A toy car's gearmotor box, 20 mm wide, 80 mm long and 21 mm high, splits on a level seam at half its height, and we need its lower half, 60,000 a year, for left and right drives whose shafts leave on opposite sides. Measured back from the front and up from the seam, it holds a 3 mm steel shaft at (20, 0) with collars 12.6 mm apart over their outer faces, 2 × 17.8 mm gear pins at (30.5, 0) and (38.7, −3.8) with gears 12 mm long, and a motor 15.5 mm wide, 12 mm high and 18.6 mm long, its front at 45.5 and its axis 2.95 above the seam. A wheel 9.95 mm across and 3 mm wide turns mid-box on the low pin, the shaft's seat away from the road wheel is pressed down with 6 N, and two 1.4 mm wires leave at the tail, where tongues on the upper half, 4.7 mm either side of the middle, reach down to them. Two more of its tongues, 1.9 mm wide, reach down over the ends of the low pin and keep it from rising.

Everything is laid in from above, so each seat opens upward and the shell moulds in ABS with a straight pull. Walls are 1.7 mm and the floor 1.5 mm. The shaft lies in half seats of 3.2 mm that run out through both side walls, so one moulding serves left and right; the loaded seat sees 6 / (3 × 3.5) = 0.6 MPa. The low pin drops down two slots 2.1 mm wide at their foot.

At their foot the pillar faces stand 12.2 mm apart for the gears and 12.8 mm for the shaft's collars; with the draft, that leaves about 0.15 mm at each end. Under the low pin's wheel the floor is hollowed to keep 0.6 mm of clearance, and is still 1.1 mm thick. At the tail each wire is pushed into a flared notch 1.3 mm wide, where the upper half's tongue can pinch it. A lip 0.8 mm high locates the upper half, and two 2.2 mm screws come up from wells in the underside.

The part in build123d (millimetres):

```python
"""Lower shell."""

import math
from functools import cache
from build123d import *

EDGE_R = 0.5
LEAD_IN = 0.4
DRAFT = 0.6  # degrees, on walls, pillars, ribs, bosses and screw wells
WALL_DRAFT = 1
BOX_W, BOX_L, BOX_H, BOX_WALL, BOX_FLOOR = 20, 80, 21, 1.7, 1.5
TAIL_SLOT = 3.4
LAP_H = 0.8
LAP_T = 0.6
LAP_LEAD = 0.3
SEAM = 0.2
LAP_RUNS = ((-1, 15), (46, 73))
BOX_SCREW_Y = (7.5, 69.5)
BOX_SCREW_SEAT = 1.5
PILLAR_X, THRUST_X = 6.4, 6.1  # inner faces of the output shaft's pillars, and of the pins' pillars, which take the fast gears' end thrust of 0.5 N at most
NOTCH_X, NOTCH_W, NOTCH_DEPTH = 4.7, 1.3, 1.7  # notches that hold the motor's wires while the box is closed
MODULE = 0.5
ADDENDUM = 0.95
WORM_WHEEL, FIRST_PINION, SECOND_WHEEL, SECOND_PINION, OUTPUT_WHEEL = 18, 10, 26, 12, 30
WORM_D = 4.5
WORM_WHEEL_ROOM = 0.6  # between its teeth and the floor
GEAR_FACE = 3
PIN_D = 2
PIN_PLAY = 0.1
PIN_SEAT_L = 18.1
PIN_LEAD = 0.3
SHAFT_D = 3
SHAFT_PLAY = 0.2
MOTOR_D = 15.5
MOTOR_FLATS = 12
MOTOR_L = 18.6
MOTOR_PLAY = 0.08
MOTOR_Y, MOTOR_Z = 45.5, 2.95
AXLE_Y = 20
SMALL_SCREW = dict(d=2.2, length=6.5, head=4.2, high=1.83, pilot=1.75, clear=2.4, boss=4.8)
FIRST_Z = MOTOR_Z - (WORM_D + MODULE * WORM_WHEEL) / 2
SECOND_Y = AXLE_Y + MODULE * (SECOND_PINION + OUTPUT_WHEEL) / 2
FIRST_Y = SECOND_Y + math.sqrt((MODULE * (FIRST_PINION + SECOND_WHEEL) / 2) ** 2 - FIRST_Z**2)
BULKHEAD_Y = BOX_L - TAIL_SLOT - BOX_WALL
ON = (Align.CENTER, Align.CENTER, Align.MIN)
UNDER = (Align.CENTER, Align.CENTER, Align.MAX)
SIDES = (1, -1)


def level(z, way=1):
    """A horizontal plane at height z that faces up (1) or down (-1)."""
    return Plane((0, 0, z), x_dir=(1, 0, 0), z_dir=(0, 0, way))


def slab(x0, x1, y0, y1, z0, z1, draft=DRAFT):
    """A drafted rectangular block or pocket that has its full size at z0."""
    way = 1 if z1 > z0 else -1
    with BuildPart() as block:
        with BuildSketch(level(z0, way)):
            with Locations(((x0 + x1) / 2, way * (y0 + y1) / 2)):
                Rectangle(abs(x1 - x0), abs(y1 - y0))
        extrude(amount=abs(z1 - z0), taper=draft)
    return block.part


def boss(x, y, d, z0, z1, draft=DRAFT):
    """A drafted round boss or core pin that has its full diameter at z0."""
    way = 1 if z1 > z0 else -1
    with BuildPart() as pin:
        with Locations(Location((x, y, z0), (0 if way > 0 else 180, 0, 0))):
            Cone(d / 2, d / 2 - abs(z1 - z0) * math.tan(math.radians(draft)), abs(z1 - z0), align=ON)
    return pin.part


def wall_face(x, y, z, facing):
    """A place whose z lies level and points at the given angle from +x; its y points up."""
    a = math.radians(facing)
    return Plane((x, y, z), x_dir=(-math.sin(a), math.cos(a), 0), z_dir=(math.cos(a), math.sin(a), 0)).location


def box_outline(inset):
    with BuildSketch() as outline:
        with Locations((0, BOX_L / 2)):
            Rectangle(BOX_W - 2 * inset, BOX_L - 2 * inset)
    return outline.sketch


@cache
def shell_envelope(way):
    with BuildPart() as envelope:
        add(slab(-BOX_W / 2, BOX_W / 2, 0, BOX_L, 0, way * BOX_H / 2))
        fillet(envelope.edges() - envelope.edges().group_by(Axis.Z)[0 if way > 0 else -1], 0.7)
    return envelope.part


def lap(outer, inner, height, lead=0):
    """The runs of the lapped seam, between two insets from the outside; a lead-in slopes the outer face's top."""
    with BuildPart() as runs:
        extrude(box_outline(outer), amount=height)
        if lead:
            chamfer(runs.edges().group_by(Axis.Z)[-1], lead)
        extrude(box_outline(inner), amount=height, mode=Mode.SUBTRACT)
        add(Compound([slab(-BOX_W, BOX_W, y0, y1, 0, height, 0) for y0, y1 in LAP_RUNS]), mode=Mode.INTERSECT)
    return runs.part


def pillar(side, face, y, d, floor):
    """Half of a bearing for a shaft of diameter d, with a lead-in at the seam for the hub that runs on its face."""
    with BuildPart() as post:
        add(slab(side * face, side * (BOX_W / 2 - 0.5), y - d / 2 - 1.3, y + d / 2 + 1.3, floor, 0))
        chamfer(post.edges().filter_by(Axis.Y).filter_by_position(Axis.Z, 0, 0).sort_by(Axis.X)[0 if side > 0 else -1], LEAD_IN)
    return post.part


def pin_mouth(y, width, way):
    """The lead-in round a pin's seat, at the seam."""
    return slab(-PIN_SEAT_L / 2 - PIN_LEAD, PIN_SEAT_L / 2 + PIN_LEAD, y - width / 2 - PIN_LEAD, y + width / 2 + PIN_LEAD, 0, way * 2 * PIN_LEAD, 45)


def motor_section(more=0):
    with BuildSketch() as section:
        Circle(MOTOR_D / 2 + more)
        Rectangle(2 * MOTOR_D, MOTOR_FLATS + 2 * more, mode=Mode.INTERSECT)
    return section.sketch


def shell(way):
    """What the upper (1) and the lower (-1) shell share: walls, bulkheads, bearing pillars and the motor's cradle inside."""
    inside, floor, wall = BOX_W / 2 - BOX_WALL, way * (BOX_H / 2 - BOX_FLOOR), BOX_W / 2 - 0.5
    motor_end = MOTOR_Y + MOTOR_L + MOTOR_PLAY
    with BuildPart() as half:
        add(shell_envelope(way))
        add([slab(-inside, inside, BOX_WALL, BULKHEAD_Y, 0, floor), slab(-inside, inside, BOX_L - TAIL_SLOT, BOX_L - BOX_WALL, 0, floor)], mode=Mode.SUBTRACT)
        add(slab(-BOX_W, BOX_W, BOX_L - TAIL_SLOT, BOX_L + 1, 0, way * TAIL_SLOT / 2, 0), mode=Mode.SUBTRACT)
        for face, y, d in ((PILLAR_X, AXLE_Y, SHAFT_D), (THRUST_X, SECOND_Y, PIN_D), (THRUST_X, FIRST_Y, PIN_D)):
            add([pillar(s, face, y, d, floor) for s in SIDES])
        add(slab(-wall, wall, MOTOR_Y - 1.25, MOTOR_Y - MOTOR_PLAY, floor, 0))
        add([slab(-wall, wall, MOTOR_Y + y - 0.6, MOTOR_Y + y + 0.6, floor, 0 if way < 0 else MOTOR_Z) for y in (4, MOTOR_L - 4)])
        add([slab(s * 5, s * wall, motor_end, motor_end + 1.2, floor, 0) for s in SIDES])
        extrude(Plane((0, MOTOR_Y, MOTOR_Z), x_dir=(1, 0, 0), z_dir=(0, -1, 0)) * motor_section(MOTOR_PLAY), amount=-MOTOR_L, mode=Mode.SUBTRACT)
        with Locations(wall_face(0, AXLE_Y, 0, 0)):
            Cylinder((SHAFT_D + SHAFT_PLAY) / 2, 2 * BOX_W, mode=Mode.SUBTRACT)
        with Locations(wall_face(0, SECOND_Y, 0, 0)):
            Cylinder((PIN_D + PIN_PLAY) / 2, PIN_SEAT_L, mode=Mode.SUBTRACT)
        add(pin_mouth(SECOND_Y, PIN_D + PIN_PLAY, way), mode=Mode.SUBTRACT)
    return half.part


def screw_wells():
    """The lower shell's wells for the screws' heads."""
    return [boss(0, y, SMALL_SCREW["head"] + 0.7, -BOX_H / 2, -BOX_SCREW_SEAT) for y in BOX_SCREW_Y]


with BuildPart() as lower:
    add(shell(-1))
    with BuildSketch():  # the seam's shadow line
        add(box_outline(-1))
        with Locations((0, BOX_L / 2)):
            RectangleRounded(BOX_W - 2 * SEAM, BOX_L - 2 * SEAM, EDGE_R, mode=Mode.SUBTRACT)
    extrude(amount=-SEAM, mode=Mode.SUBTRACT)
    add(lap(BOX_WALL - LAP_T, BOX_WALL, LAP_H, LAP_LEAD))
    add([boss(0, y, SMALL_SCREW["head"] + 3, BOX_FLOOR - BOX_H / 2, 0) for y in BOX_SCREW_Y])
    add(screw_wells(), mode=Mode.SUBTRACT)
    with Locations(*[(0, y, 0) for y in BOX_SCREW_Y]):
        Cylinder(SMALL_SCREW["clear"] / 2, BOX_SCREW_SEAT, align=UNDER, mode=Mode.SUBTRACT)
    with Locations(wall_face(0, FIRST_Y, FIRST_Z, 0)):  # hollow under the worm wheel
        Cylinder(MODULE * (WORM_WHEEL / 2 + ADDENDUM) + WORM_WHEEL_ROOM, GEAR_FACE + 2 * WORM_WHEEL_ROOM, mode=Mode.SUBTRACT)
    with BuildSketch(Plane.YZ):  # the first pin lies at the foot of two slots
        with Locations((FIRST_Y, FIRST_Z)):
            Circle((PIN_D + PIN_PLAY) / 2)
            Trapezoid(PIN_D + PIN_PLAY, -FIRST_Z, 90 + WALL_DRAFT, align=(Align.CENTER, Align.MIN))
    extrude(amount=PIN_SEAT_L / 2, both=True, mode=Mode.SUBTRACT)
    add(pin_mouth(FIRST_Y, PIN_D + PIN_PLAY - 2 * FIRST_Z * math.tan(math.radians(WALL_DRAFT)), -1), mode=Mode.SUBTRACT)
    with BuildSketch(Plane.XZ.offset(-BULKHEAD_Y)):  # flared notches, into which the two wires are pushed below the seam
        with Locations((-NOTCH_X, 0), (NOTCH_X, 0)):
            SlotOverall(2 * NOTCH_DEPTH, NOTCH_W, rotation=90)
            Trapezoid(NOTCH_W + 2 * LEAD_IN, 0.6, 45, rotation=180, align=(Align.CENTER, Align.MIN))
    extrude(amount=BOX_WALL + 0.2, both=True, mode=Mode.SUBTRACT)

result = lower.part
```
